This shaft carries a small drone's propeller and the bevel wheel that drives it, at up to 28,300 rpm, 1.49 mN m and 0.23 N of upward pull. All heights are from its lower end. It runs in two bronze bushes with 1.04 mm bores, the lower one up to 1.2 mm, the upper one from 6.08 to 7.38 mm. The wheel, with a bore of 1.00 ±0.03 mm, is pushed on from below, and its back must stop at 5.7 mm. The propeller's bore, 0.94 ±0.03 mm, grips from 9.3 to 10.8 mm and ends at 11 mm. The upper bush takes the pull, and no shims may be fitted. The maker needs 200,000 a year.

Strength is no issue: 1.49 N mm in a 1 mm shaft gives 16 x 1.49 / π = 7.6 MPa. Wear in the bushes decides, so I use 420 stainless steel, hardened, with both journals ground to 1 mm.

Between the wheel's back and the upper bush there is 0.38 mm. A collar 0.35 mm thick and 1.8 mm across fills it but for 0.03 mm of float. It stops the wheel when that is pressed on, and in flight it runs on the bush, so one feature sets the height of the gear without shims. I have the shaft turned from 2 mm bar on sliding-head lathes, which hold the collar's thickness to 0.01 mm and suit 200,000 a year. Upsetting the collar from wire in a header would waste less steel, but holds it only to about 0.05 mm, more than the whole float.

Under the collar a straight knurl, 1.5 mm long and 1.08 ±0.025 mm over its crests, drives the wheel. With the widest bore and the smallest knurl, 0.025 mm of interference remains. Both ends have 0.2 mm points to lead them into wheel, bush and propeller.

The model, in build123d:

```python
"""Rotor shaft."""

from build123d import *

AXIS_Z = 4.2  # the motor's axis, above the drone's underside
WHEEL_BACK = 2.6
SHAFT_D, SHAFT_L, SHAFT_POINT, KNURL_D, KNURL_L, COLLAR_D, COLLAR_T = 1, 11, 0.2, 1.08, 1.5, 1.8, 0.35
SHAFT_Z = 1.1  # the shaft's lower end, above the drone's underside
KNURL_TO = AXIS_Z + WHEEL_BACK - SHAFT_Z
KNURL_FROM = KNURL_TO - KNURL_L
ON_FLOOR = (Align.CENTER, Align.CENTER, Align.MIN)

with BuildPart() as shaft:
    Cylinder(SHAFT_D / 2, SHAFT_L, align=ON_FLOOR)
    chamfer(shaft.edges().filter_by(GeomType.CIRCLE), SHAFT_POINT)
    with Locations((0, 0, KNURL_FROM)):
        Cylinder(KNURL_D / 2, KNURL_L, align=ON_FLOOR)  # straight knurl under the bevel wheel, at its crests' diameter
    with Locations((0, 0, KNURL_TO)):
        Cylinder(COLLAR_D / 2, COLLAR_T, align=ON_FLOOR)

result = shaft.part
```
